- Job: passes torque from an AGV's differential to one wheel's half shaft.
- All distances run outward along the axle from the differential's centre.
- Mates: two planet bevels at right angles, 10 teeth, module 3.5, 20°, profile shift +0.2, face 10 mm, on a 14 mm cross pin.
- Cage: room 55 mm across with its floor at 24 mm. A 1 mm bronze washer, 30 × 42 mm, lies on the floor. A 30 mm bore continues to 32 mm.
- Half shaft: six straight ribs 5 mm wide, 18 mm minor and 22 mm major diameter, with 1.6 mm root radii, from 15.6 to 30.2 mm. A nut on the shaft starts at 33 mm.
- Torque 130 N m, 261 N m peak, both ways. It turns in the cage only in bends and when steering.
- Oil bath. Two per unit, 800 a year.

The gear should be as large as the cage allows. With 14 teeth its tip is 51.9 mm across; 15 would reach 55.2 mm and touch the 55 mm room. The profile shift is −0.2 to suit the planets.

At peak each of the two meshes carries 261 / 2 / 0.0204 = 6.4 kN, about 220 N/mm² over the 10 mm face times mean module. That is high, so the gear is of 16MnCr5, case-hardened. The blank is turned, and straight teeth are milled, which needs no bevel-gear machine. They turn slowly and seldom.

The back lies at 23 mm, on the washer, and is 42.3 mm across to use its full width. It takes the thrust of the teeth.

A hub of 29.94 mm runs in the cage's bore with 0.06 mm of play and ends at 30 mm, clear of the nut. It leaves 3.9 mm of wall over the spline. The spline has 0.12 mm of play, so the half shaft's own bearings guide it and the gear centres in the cage.

CAD program (build123d, mm):

```python
"""Side gear."""

import math
from build123d import *

LEAD = 0.5  # lead-in chamfer
RUN = 0.06  # play of journals, taken off the shaft
THRUST_T = 1  # thrust washers
PRESSURE_ANGLE = 20
SIDE_GEAR = (3.5, 14, 10, -0.2, 10)
BEVEL_ADDENDUM, BEVEL_DEDENDUM, BEVEL_BACKLASH = 0.9, 1.25, 0.14
SPLINE_RIBS, SPLINE_W, SPLINE_ROOT, SPLINE_PLAY = 6, 5, 1.6, 0.12  # straight-sided, ISO 14 but for the larger root radius, which the hub's edges must clear
AXLE_SPLINE = (18, 22)
CAGE_FLOOR = 24
HUB_D, HUB_END = 30, 30


def section(corners):
    """Half section for a revolve about z. A corner is (diameter, z); a third number chamfers it, or rounds it if negative."""
    with BuildSketch() as sketch:
        Polygon(*[(d / 2, z) for d, z, *_ in corners], align=None)
        for d, z, *edge in corners:
            if edge:
                corner = sketch.vertices().sort_by_distance((d / 2, z, 0))[0]
                chamfer(corner, edge[0]) if edge[0] > 0 else fillet(corner, -edge[0])
    return Plane.XZ * sketch.sketch


def spline(minor, major, play=0.0):
    with BuildSketch() as ribs:
        with PolarLocations(0, SPLINE_RIBS // 2):
            Rectangle(2 * major, SPLINE_W + play)
        Circle((major + play) / 2, mode=Mode.INTERSECT)
        Circle((minor + play) / 2)
        fillet([v for v in ribs.vertices() if math.hypot(v.X, v.Y) < minor / 2 + 0.5], SPLINE_ROOT)
    return ribs.sketch


def bevel_cone(gear):
    """Pitch cone's angle, and its length from the apex."""
    module, count, mate = gear[:3]
    return math.atan2(count, mate), module * math.hypot(count, mate) / 2


def bevel_rim(gear):
    """Corners of the toothed rim, apex at z = 0: under the root and at the tip of the toe, then tip and under the root of the heel."""
    module, _, _, shift, face = gear
    cone, length = bevel_cone(gear)
    tip, under, toe = module * (BEVEL_ADDENDUM + shift), module * (shift - BEVEL_DEDENDUM - 0.2), 1 - face / length
    return [(round(2 * f * (length * math.sin(cone) + up * math.cos(cone)), 2), round(f * (length * math.cos(cone) - up * math.sin(cone)), 2))
            for f, up in ((toe, under), (toe, tip), (1, tip), (1, under))]


def bevel_flank(gear):
    """One flank of the gap on +x, a spherical involute, as (across, up) at the heel; it starts where the round root ends."""
    module, count, _, shift, _ = gear
    cone, length = bevel_cone(gear)
    angle = math.radians(PRESSURE_ANGLE)
    base = math.asin(math.sin(cone) * math.cos(angle))
    half = (math.pi / 2 - 2 * shift * math.tan(angle) + BEVEL_BACKLASH / module) / count

    def unwound(slope):
        slope = max(slope, base)
        return math.acos(min(math.cos(slope) / math.cos(base), 1)) / math.sin(base) - math.acos(min(math.tan(base) / math.tan(slope), 1))

    def point(up):
        slope = cone + math.atan(up / length)
        turn = half + unwound(slope) - unwound(cone)
        x, y, z = math.sin(slope) * math.cos(turn), math.sin(slope) * math.sin(turn), math.cos(slope)
        reach = length / (x * math.sin(cone) + z * math.cos(cone))
        return reach * y, reach * (x * math.cos(cone) - z * math.sin(cone))

    floor, top = module * (shift - BEVEL_DEDENDUM), module * (shift + BEVEL_ADDENDUM + 0.05)
    low, high = floor, top
    for _ in range(30):  # the root's circle touches both flanks and the floor
        start = (low + high) / 2
        (a, b), (c, d) = point(start), point(start + 0.001)
        lean = math.atan2(c - a, d - b)
        low, high = (start, high) if b + a * math.tan(lean) - a / math.cos(lean) < floor else (low, start)
    return floor, [point(start + (top - start) * (k / 8) ** 1.3) for k in range(9)]


def bevel_gap(gear):
    """The solid that one tooth gap takes out, from before the toe to behind the heel."""
    cone, length = bevel_cone(gear)
    floor, flank = bevel_flank(gear)
    sections = []
    for f in (0.97 - gear[4] / length, 1.02):
        right, left = ([(side * f * a, f * b) for a, b in flank] for side in (1, -1))
        way = Vector(math.sin(cone), 0, math.cos(cone))
        with BuildSketch(Plane(way * f * length, x_dir=(0, -1, 0), z_dir=way)) as gap:
            with BuildLine():
                Spline(*right)
                Spline(*left)
                ThreePointArc(left[0], (0, f * floor), right[0])
                Polyline(right[-1], (0, right[-1][1] + gear[0]), left[-1])
            make_face()
        sections.append(gap.sketch.face().outer_wire())
    return Solid.make_loft(sections, ruled=True)


def cut_bevel_teeth(gear):
    gap = bevel_gap(gear)
    with PolarLocations(0, gear[1]):
        add(gap, mode=Mode.SUBTRACT)


SIDE_RIM = bevel_rim(SIDE_GEAR)
SIDE_BACK = CAGE_FLOOR - THRUST_T
SIDE_OUT = [*SIDE_RIM[1:], (SIDE_RIM[3][0], SIDE_BACK), (HUB_D - RUN, SIDE_BACK), (HUB_D - RUN, HUB_END, LEAD)]
SIDE_IN = [SIDE_RIM[0], (AXLE_SPLINE[0] + SPLINE_PLAY, SIDE_RIM[0][1]), (AXLE_SPLINE[0] + SPLINE_PLAY, HUB_END, LEAD)]

with BuildPart() as gear:
    revolve(section(SIDE_OUT + SIDE_IN[::-1]), Axis.Z)
    extrude(spline(*AXLE_SPLINE, SPLINE_PLAY), HUB_END, dir=(0, 0, 1), mode=Mode.SUBTRACT)
    cut_bevel_teeth(SIDE_GEAR)

result = gear.part
```
